The table of a laser cutter is a row of upright steel slats. Three equal parts run across under the slats, space them and carry them. Depths are from the bed's front, heights from the floor.

- 24 slats, each 3 mm thick, 45 apart, the first at 155. They must lift out by hand when burnt and drop back in easily.
- Each slat has a notch in its lower edge, 9 wide and 10 deep, that drops over this part. The notch's root must rest at 700.
- The gaps between the slats' teeth go down to 758. Stay below that, away from the beam.
- Two tubes carry the part: 100 wide, centred at 130 and 1190, tops at 630.
- The middle part takes the most: 1.55 kN, spread over the slats.
- Sparks and slag fall on it all day.
- 600 a year.

This is a plate on edge with 24 slots, which a laser cuts from 5 mm S235 in one go. The plate passes through the slats' 9 mm notches with room for slag.

It is 1080 mm long, from the middle of the front tube to 20 mm past the middle of the rear one, and is welded to both. The slots' floors lie 70 mm up, which puts the slats at 700. The plate is 110 mm high, so each slot holds its slat over 37 mm below the flare, and its top at 740 is 18 mm below the gaps in the teeth.

The slots are 3.3 mm wide for a 3 mm slat. The top 3 mm flare to 7.3 mm, so a slat finds its way in.

Only the 70 mm under the slots counts for strength. Over the 960 mm between the tubes, 1550 x 960 / 8 = 186 N m; divided by 5 x 70² / 6 that is 46 MPa.

The model, in build123d:

```python
"""Comb. Here y counts from its front end, 130 behind the bed's front, and z from its lower edge, 630 above the floor."""

from build123d import *

PLATE = 3
RIM_Z = 780
CROSS_TOP = 630
COMB_T = 5
COMB_H = 110
COMB_Y = 130
COMB_L = 1080
SLAT_PLAY = 0.3
SLAT_H = 90
SLAT_TOP = RIM_Z
SLAT_Y = 155
SLAT_PITCH = 45
SLATS = 24
SLAT_NOTCH = 10


def prism(points, z0, z1, plane=Plane.XY, mode=Mode.ADD):
    """A polygon, extruded from z0 to z1; a third number rounds that corner."""
    with BuildSketch(plane.offset(z0)) as outline:
        Polygon(*[p[:2] for p in points], align=None)
        for x, y, r in (p for p in points if len(p) == 3):
            fillet(outline.vertices().sort_by_distance((x, y, 0))[0], r)
    extrude(outline.sketch, z1 - z0, dir=plane.z_dir, mode=mode)


floor = SLAT_TOP - SLAT_H + SLAT_NOTCH - CROSS_TOP
half = (PLATE + SLAT_PLAY) / 2
slot = [(-half - 2, COMB_H), (-half, COMB_H - 3), (-half, floor), (half, floor), (half, COMB_H - 3), (half + 2, COMB_H)]
slots = [(SLAT_Y - COMB_Y + i * SLAT_PITCH + y, z) for i in range(SLATS) for y, z in slot]
with BuildPart() as comb:
    prism([(0, 0), (0, COMB_H), *slots, (COMB_L, COMB_H), (COMB_L, 0)], -COMB_T / 2, COMB_T / 2, Plane.YZ)

result = comb.part
```
